A steered front wheel runs between two upright plates that hang from a crown; this is one such plate, and the same piece should serve on both sides. With x forward from the steering axis and z up from the floor, the crown's underside is at z = 250, the wheel's 20 mm axle at (0, 75), and a tiller's 20 mm pivot at (195, 170). A 15.9 mm bar at (237, 167) stops the lowered tiller, and a 15.9 mm spring post sits at (-20, 215). A feeler arm's flange bolts to the outside with four M8 at x = ±32, z = 108 and 148. Hub and shims are 62 wide. Braking puts 2.5 kN on the wheel, with up to 1.25 kN sideways at the floor. 300 a year, indoors.

The side force sets the thickness. If each plate takes half, 625 N bends it over 250 mm, so 156 N m at the crown. There the plate is 145 wide; at 9.53 mm thick its section modulus is 2,195 mm³ and the stress 71 MPa, comfortable for S235. The same thickness takes the arm's M8 threads directly.

I laser-cut it and weld it under the crown. The two 20 mm holes are reamed through both plates after welding, so axle and pivot stay in line. Bar and post get holes 0.2 mm larger, for welding in.

The outline follows the work: a rounded foot that leaves 15 mm under the axle hole, and a nose 65 high out to x = 255 for the pivot and the bar. Every hole is in both plates, so some stay empty, but there is one drawing and no wrong side.

The part in OpenSCAD (millimetres):

```openscad
// Fork cheek.

$fn = 96;
eps = 0.01;

PL10 = 9.53;
FIT_UP = 0.2;  // gap at a welded joint
EDGE_BREAK = 0.3;  // brushed onto the outer sheets that are too large for the tumbler
FRONT_WHEEL_Z = 75;
PIN_D = 20;
CROWN_Z = 250;
POST_PIN_D = 15.875;
TILLER_X = 195;
TILLER_Z = 170;
TILLER_RANGE = 60;
TILLER_POST = [-20, 215];
TUBE = 31.75;
REST_D = 15.875;
REST_REACH = 35;
FORK_NOSE = 255;
REST_AT = polar(TUBE / 2 + REST_D / 2, -TILLER_RANGE,
                polar(REST_REACH, 90 - TILLER_RANGE, [TILLER_X, TILLER_Z]));
ARM_Z = 128;
ARM_BOLTS = [for (x = [-32, 32], z = [-20, 20]) [x, ARM_Z + z]];

low = TILLER_Z - 30;
high = TILLER_Z + 35;

// x, z and the radius that rounds the corner, counter-clockwise
corners = [
    [-35, CROWN_Z], [-50, TILLER_Z, 20], [-50, 92, 20], [-20, 50, 15], [20, 50, 15],
    [75, low, 20], [FORK_NOSE, low, 15], [FORK_NOSE, high, 20], [150, high, 20], [110, CROWN_Z]
];
middle = [60, TILLER_Z];  // in straight sight of the whole outline

function polar(radius, angle, centre = [0, 0]) =
    centre + radius * [cos(angle), sin(angle)];

function xy(p) = [p[0], p[1]];

// Points of one corner between its neighbours a and b, moved inward by inset.
function corner(a, p, b, inset) =
    let (
        u = xy(p) - xy(a),
        v = xy(b) - xy(p),
        start = atan2(u[1], u[0]) - 90,  // direction of the first side's outward normal
        turn = atan2(u[0] * v[1] - u[1] * v[0], u * v),
        n1 = polar(1, start),
        n2 = polar(1, start + turn),
        mitre = (n1 + n2) / (1 + n1 * n2),
        r = (len(p) > 2 ? p[2] : 0) * sign(turn),  // negative in an inner corner
        steps = ceil($fn * abs(turn) / 360)
    )
    r == 0
        ? [xy(p) - inset * mitre]
        : [for (i = [0 : steps]) polar(r - inset, start + turn * i / steps, xy(p) - r * mitre)];

function outline(points, inset = 0) =
    let (n = len(points))
    [for (i = [0 : n - 1])
        each corner(points[(i + n - 1) % n], points[i], points[(i + 1) % n], inset)];

// A sheet with its outline chamfered on both sides; its flat sides fan out from middle.
module slab(points, middle, thickness, edge_break) {
    outer = outline(points);
    inner = outline(points, edge_break);
    n = len(outer);
    polyhedron(
        points = concat(
            [for (p = inner) [p[0], p[1], 0]],
            [for (p = outer) [p[0], p[1], edge_break]],
            [for (p = outer) [p[0], p[1], thickness - edge_break]],
            [for (p = inner) [p[0], p[1], thickness]],
            [[middle[0], middle[1], 0], [middle[0], middle[1], thickness]]
        ),
        faces = [
            for (i = [0 : n - 1])
                let (k = (i + 1) % n)
                each concat(
                    [[4 * n, i, k], [4 * n + 1, 3 * n + k, 3 * n + i]],
                    [for (j = [0 : 2]) [j * n + i, (j + 1) * n + i, (j + 1) * n + k]],
                    [for (j = [0 : 2]) [j * n + i, (j + 1) * n + k, j * n + k]]
                )
        ],
        convexity = 4
    );
}

module drill(d, depth, spots) {
    for (spot = spots)
        translate([spot[0], spot[1], -eps])
            cylinder(d = d, h = depth + 2 * eps);
}

module cheek() {
    translate([0, PL10, 0])
        rotate([90, 0, 0])
            difference() {
                slab(corners, middle, PL10, EDGE_BREAK);
                drill(PIN_D, PL10, [[0, FRONT_WHEEL_Z], [TILLER_X, TILLER_Z]]);  // reamed in line
                drill(REST_D + FIT_UP, PL10, [REST_AT]);
                drill(POST_PIN_D + FIT_UP, PL10, [TILLER_POST]);
                drill(8, PL10, ARM_BOLTS);
            }
}

cheek();
```
